- Joins two parallel link plates to the levers between them, in the linkage that tilts a 500 kg glass gripper.
- The links' eyes are 25 mm bores, 7 mm thick, with their outer faces 64 mm apart. Each outer face is a spot face 40 mm across, sunk 1 mm into the 8 mm plate. Bushes for a 25 mm pin lie in between.
- The pin must turn in the bushes, never in the thin eyes. Each link has a hole for a 4 mm dowel, 15.75 mm from the pin's axis.
- Beyond each eye's outer face there are 7 mm to the next part: at full tilt one of the linkage's two pins sinks into the arm's inner tube, which is 78 mm wide inside.
- A flat cap, 38 mm across, closes the far end with an M6 screw.
- Load: 24 kN at each link; bending up to 490 Nm.
- Wet and gritty surroundings, 60 pins a year.

Bending decides the steel. At 25 mm diameter the modulus is 1,534 mm³, so 490 Nm gives about 320 MPa. That is too near the yield of plain structural steel, and tempered 42CrMo4 has ample reserve. Its journal can also be induction-hardened, ground and chromed, so it wears slowly in gritty bushes.

The shank is 24.95 mm thick and 64 mm long, flush with the links' outer faces. A head 38 mm across and 4 mm thick fits the 40 mm spot face and the 7 mm gap, where it leaves 3 mm. Its rim is just wide enough for a 4.2 mm hole at 15.75 mm radius, with about 1 mm of metal on either side. The dowel passes there into the link and stops the pin turning in the eyes.

The far end is tapped M6 for the cap. Two 4 mm holes in the head take a pin spanner while that screw is tightened. The pin is turned from bar. A grinding wheel can't reach into a sharp corner between shank and head, and even a 0.5 mm radius left there would keep the head 0.3 mm off the eye. So the shank has a relief 2 mm wide and 0.3 mm deep, right beside the head. That leaves 5 mm of the eye's 7 mm to bear on the shank, where 24 kN makes 192 MPa, little over half the yield of the link's S355.

CAD program (CadQuery, mm):

```python
"""Link pin. A dowel through its head locks it to the link, so that it turns only in the bushes."""

import cadquery as cq

LINK_X = 25
LINK_EYE_T = 7
PIN_D = 25
PIN_PLAY = 0.05
HEAD_D = 38
HEAD_T = 4
RELIEF_W = 2  # beside the head, where the grinding wheel runs out
RELIEF_DEEP = 0.3
LOCK_R = 15.75
LOCK_D = 4
PITCH_OF = {3: 0.5, 4: 0.7, 5: 0.8, 6: 1, 8: 1.25, 10: 1.5, 12: 1.75, 16: 2}  # ISO metric coarse
SIDES = (-1, 1)


def drill(diameter, depth):
    """Blind holes that end in the drill's point."""
    return (
        cq.Workplane("XZ")
        .polyline([(0, 0), (diameter / 2, 0), (diameter / 2, depth), (0, depth + 0.3 * diameter)])
        .close()
        .revolve(360, (0, 0, 0), (0, 1, 0))
    )


def tap(size, depth):
    """Blind threads, drilled three pitches deeper."""
    core = drill(round(size - PITCH_OF[size] + 0.001, 1), depth + 3 * PITCH_OF[size])
    return cq.Workplane("XY").circle(size / 2).extrude(depth).union(core)


LINK_GRIP = 2 * (LINK_X + LINK_EYE_T)


def pin(diameter, grip):
    """A flat-headed pin, held by a pin spanner while its cap is screwed on."""
    radius = (diameter - PIN_PLAY) / 2
    neck = radius - RELIEF_DEEP
    fillet = 0.2
    body = (
        cq.Workplane("XZ")
        .moveTo(0, -grip)
        .lineTo(radius - 1, -grip)
        .lineTo(radius, 1 - grip)
        .lineTo(radius, -RELIEF_W)
        .lineTo(neck, RELIEF_DEEP - RELIEF_W)
        .lineTo(neck, -fillet)
        .tangentArcPoint((neck + fillet, 0), relative=False)
        .lineTo(HEAD_D / 2, 0)
        .lineTo(HEAD_D / 2, HEAD_T - 0.5)
        .lineTo(HEAD_D / 2 - 0.5, HEAD_T)
        .lineTo(0, HEAD_T)
        .close()
        .revolve(360, (0, 0, 0), (0, 1, 0))
    )
    body = body.cut(tap(6, 14).translate((0, 0, -grip)))
    spanner_hole = drill(4, 4).rotate((0, 0, 0), (1, 0, 0), 180)
    for s in SIDES:
        body = body.cut(spanner_hole.translate((s * 6.5, 0, HEAD_T)))
    return body


lock_hole = cq.Workplane("XY").center(LOCK_R, 0).circle((LOCK_D + 0.2) / 2).extrude(HEAD_T)

result = pin(PIN_D, LINK_GRIP).cut(lock_hole)
```
